This piece joins a 100 W servo motor to the strain wave gear that rolls a robot's forearm. Heights count from the seat of the gear's outer ring: the ring is 70 mm across and 7.5 mm thick, with twelve M3 screws on a 62 mm circle that go through it into the housing, whose rear face is at 3.7 mm. The motor has a 50 mm pilot and four M5 screws on a 70 mm circle, and its shaft's shoulder, 7.5 mm ahead of its face, must stand at 12.2 mm. Four cover posts leave a circle of 81 mm. The gear peaks at 53 N m and needs a way in for grease. Indoors, under a cover; 200 a year.

Two heights settle the length: the motor's shoulder at 12.2 mm plus 7.5 puts its face at 19.7 mm. A recess 70 mm across centres the piece on the gear ring, and stops 0.5 mm short of the housing, so the screws clamp the ring and nothing else. The outside is 80 mm, just inside the posts.

I turn it from 6061 tube, with recess and 50 mm pilot true to each other. The twelve M3 heads are sunk 5.7 mm to lie below the motor. The M5 threads sit midway between them, with about 4 mm of metal to the nearest counterbore.

An M6 grease port enters from the side at 15°, between two screws, and leads into the gear's room.

It carries the motor's small torque and the screws' clamping, so aluminium is strong enough. It is left bare, since it sits under a cover in a dry room.

The model, in CadQuery:

```python
"""J4 motor flange."""

import math
import cadquery as cq

LEAD = 0.5  # lead-in chamfer
PITCH = {3: 0.5, 4: 0.7, 5: 0.8, 6: 1, 8: 1.25, 10: 1.5, 12: 1.75}
CLEAR = {3: 3.4, 4: 4.5, 5: 5.5, 6: 6.6, 8: 9, 10: 11, 12: 13.5}
SINK = {3: 6, 4: 8, 5: 9.5, 6: 10.5}  # counterbores
POINT = 140  # drill point
GREASE_PORT, GREASE_WAY = (6, 8), 3.3  # thread and depth for a nipple or plug, and the way behind it
GEAR_OUTER, GEAR_WIDTH, GEAR_DROP = 70, 7.5, 21.3
GEAR_BOLTS = {"size": 3, "circle": 62, "count": 12, "start": 0}
SERVO_PILOT = 50
SERVO_BOLTS = {"size": 5, "circle": 70, "count": 4, "start": 45}
ELBOW_REAR = 65
J4_CUP = 40
J4_INLET = (15, 74.5)
J4_SEAT = J4_CUP + GEAR_DROP
J4_CUP_ROOM = 54
J4_MOTOR, J4_FLANGE = 81, 80


def circle_of(body, bolts):
    return body.polarArray(bolts["circle"] / 2, bolts["start"], 360, bolts["count"])


def point_of(diameter):
    return diameter / 2 / math.tan(math.radians(POINT / 2))


def blind_holes(places, diameter, depth, drill, further):
    """Threads at the places, drilled further than they are tapped."""
    hole = (
        cq.Workplane("XZ")
        .polyline([
            (0, 0),
            (diameter / 2, 0),
            (diameter / 2, -depth),
            (drill / 2, -depth),
            (drill / 2, -depth - further),
            (0, -depth - further - point_of(drill)),
        ])
        .close()
        .revolve(360, (0, 0, 0), (0, 1, 0))
        .val()
    )
    return places.eachpoint(lambda place: hole.moved(place), True)


def tapped(places, size, depth):
    """Blind threads at the places, drilled two pitches deeper."""
    return blind_holes(places, size, depth, round(size - PITCH[size], 1), 2 * PITCH[size])


def radial(angle, radius, height):
    """On a cylinder about z, looking outward."""
    x, y = math.cos(math.radians(angle)), math.sin(math.radians(angle))
    return cq.Plane(origin=(radius * x, radius * y, height), xDir=(-y, x, 0), normal=(x, y, 0))


rim, face = ELBOW_REAR + 0.5 - J4_SEAT, J4_MOTOR - J4_SEAT
inner, outer, pilot = GEAR_OUTER / 2, J4_FLANGE / 2, SERVO_PILOT / 2

flange = (
    cq.Workplane("XZ")
    .polyline([
        (inner, rim + LEAD),
        (inner + LEAD, rim),
        (outer - LEAD, rim),
        (outer, rim + LEAD),
        (outer, face - LEAD),
        (outer - LEAD, face),
        (pilot + LEAD, face),
        (pilot, face - LEAD),
        (pilot, GEAR_WIDTH + 1),
        (J4_CUP_ROOM / 2, GEAR_WIDTH + 1),
        (J4_CUP_ROOM / 2, GEAR_WIDTH),
        (inner, GEAR_WIDTH),
    ])
    .close()
    .revolve(360, (0, 0, 0), (0, 1, 0))
)

motor_side = cq.Workplane("XY", origin=(0, 0, face))
flange = circle_of(flange.copyWorkplane(motor_side), GEAR_BOLTS).cboreHole(
    CLEAR[3], SINK[3], 5.7, face - GEAR_WIDTH
)
flange = flange.cut(tapped(circle_of(motor_side, SERVO_BOLTS), SERVO_BOLTS["size"], 8))

# A thread for a nipple or plug, and the way from it
j4_inlet = radial(J4_INLET[0], outer, J4_INLET[1] - J4_SEAT)
port = blind_holes(cq.Workplane(j4_inlet).pushPoints([(0, 0)]), *GREASE_PORT, GREASE_PORT[0] - 1, 2)
way = cq.Workplane(j4_inlet).circle(GREASE_WAY / 2).extrude(-(outer - pilot + 1))
flange = flange.cut(port).cut(way)

result = flange
```
